- One sits on each end of a toy's wheel axle and rocks a row of legs; 200,000 a year.
- It works between two upright acetal posts, 2.5 mm across and 7.34 mm apart face to face. They stand 10 mm from the pivot of the leg carrier, 13 mm from the toy's middle.
- The carrier must swing 8° each way.
- Axle: 2.0 mm steel, one flat 0.6 mm from the axis, ending 14.6 mm from the middle. A wheel's face stands at 10.6 mm.
- The body's floor lies 5.3 mm under the axle's centre.
- The same piece goes on both ends, where the flats face one way, and the two rows of legs must move in opposition.
- Up to 13 N from a held leg; 250 rpm.

An 8° swing at 10 mm needs 10 × sin 8° = 1.4 mm of throw. The disc is 7 mm across, which leaves 0.17 mm to each post with the carrier straight; the gap narrows as the posts tilt, so less would risk binding.

The floor limits the size as well: 3.5 + 1.4 = 4.9 mm under the axle's centre leaves 0.4 mm. On the thin side, 1.1 mm of material remains round the bore.

Nylon slides well on acetal posts and takes the press on steel. The bore is 1.96 mm with a flat, which carries the torque.

The throw runs parallel to the flat, not toward it. Turned end for end on the other side, the same piece then points the opposite way, and the legs move in opposition.

A 3.8 mm hub, 2.4 mm long before the disc's middle, rests on the wheel and sets the 3.2 mm wide disc opposite the posts.

CAD program (FreeCAD, mm):

```python
"""Eccentric. Z runs along the axle, away from the toy's middle; z = 0 is the disc's middle, 13 mm out. The flat is on the +Y side.

WHEEL_Y and ECCENTRIC_Y are distances from the toy's middle.
"""

import FreeCAD as App
import Part
from FreeCAD import Vector

HUB_PRESS = 0.04
AXLE_D = 2
AXLE_FLAT = 0.6
LEAD_IN = 0.3
WHEEL_Y = (5.9, 10.6)
ECCENTRIC_Y, ECCENTRIC_D, ECCENTRIC_W, THROW = 13, 7, 3.2, 1.4


def lead_in(d, z, way):
    """The chamfer at the mouth of a bore that goes up (1) or down (-1) from z."""
    return Part.makeCone(d / 2 + LEAD_IN + 0.1, d / 2 - 0.1, LEAD_IN + 0.2, Vector(0, 0, z - way * 0.1), Vector(0, 0, way))


def flatted_bore():
    """Tight on the axle's end."""
    bore = Part.makeCylinder((AXLE_D - HUB_PRESS) / 2, 20, Vector(0, 0, -10))
    return bore.cut(Part.makeBox(4, 2 - AXLE_FLAT, 22, Vector(-2, AXLE_FLAT, -11)))


reach = ECCENTRIC_Y - WHEEL_Y[1]
disc = Part.makeCylinder(ECCENTRIC_D / 2, ECCENTRIC_W, Vector(THROW, 0, -ECCENTRIC_W / 2))
hub = Part.makeCylinder(3.8 / 2, reach, Vector(0, 0, -reach))
eccentric = disc.fuse(hub).removeSplitter()
eccentric = eccentric.cut(flatted_bore()).cut(lead_in(AXLE_D, -reach, 1)).removeSplitter()

result = eccentric
Part.show(result)
```
